One finger sets a hand brace to forward, locked or reverse by pushing this plunger from either side. It slides in a 6 mm bore, 20 mm long, whose axis is parallel to the spindle and 20 mm from it. Take the bore's middle as datum. The settings are at −3, 0 and +3 mm.

On the side away from the spindle, a sprung 4 mm ball presses on it at the datum and must hold each setting, yet give way below 20 N. On the spindle side it carries a pin: 4 mm square up to 1.8 mm short of the plunger's axis, then 2.95 mm round for another 2.7 mm. The pin must not turn in it, and other parts keep it from dropping out. Both ends must stay within a finger's reach at every setting. It meets grit and damp outside and grease inside. 5,000 a year.

A ball that drops into the same three places for years would wear soft steel, so the plunger is turned from free-cutting steel, milled, case-hardened and ground to 5.95 mm. Nickel protects the ends that stand outside.

Its length of 41 mm leaves 10.5 mm showing at each side in the middle setting and 7.5 mm on the pushed-in side, enough to press. The ends are rounded by 1.2 mm.

Three straight 120° grooves, 0.7 mm deep and 3 mm apart, make the settings. The ball rests on their flanks and lifts only 0.4 mm to pass from one to the next, so the push stays light.

On the opposite side a 4.05 mm cross slot grips the pin's square and stops it turning, and a 3 mm hole takes its round end. The hole stops 1.4 mm short of the middle groove's bottom.

CAD program (FreeCAD, mm):

```python
"""Selector."""

from math import radians, tan

import FreeCAD as App
import Part
from FreeCAD import Vector

PLAY = 0.05
SELECTOR_D, SELECTOR_L, SELECTOR_Y = 6, 41, 20
SHIFT, NOTCH, NOTCH_ANGLE = 3, 0.7, 120  # selector's travel each way and its three grooves
PIN_D = 3
PIN_L = 10.5
CAM_Y = 10.4
SQUARE = 4
SQUARE_END = 7.8

d, half, flank = SELECTOR_D - PLAY, SELECTOR_L / 2, tan(radians(NOTCH_ANGLE / 2))

selector = Part.makeCylinder(d / 2, SELECTOR_L, Vector(-half, 0, 0), Vector(1, 0, 0))
rims = [e for e in selector.Edges if isinstance(e.Curve, Part.Circle)]
selector = selector.makeFillet(1.2, rims)

for x in (-SHIFT, 0, SHIFT):
    y = d / 2 - NOTCH
    profile = Part.makePolygon([
        Vector(x, y, -d),
        Vector(x + flank, y + 1, -d),
        Vector(x - flank, y + 1, -d),
        Vector(x, y, -d),
    ])
    groove = Part.Face(profile).extrude(Vector(0, 0, 2 * d))
    selector = selector.cut(groove)

slot_y = CAM_Y + SQUARE_END - SELECTOR_Y
square_slot = Part.makeBox(
    SQUARE + PLAY, d, d, Vector(-(SQUARE + PLAY) / 2, slot_y - d, -d / 2)
)
pin_hole = Part.makeCylinder(
    PIN_D / 2, d, Vector(0, CAM_Y + PIN_L - SELECTOR_Y, 0), Vector(0, -1, 0)
)

result = selector.cut(square_slot).cut(pin_hole)
Part.show(result)
```
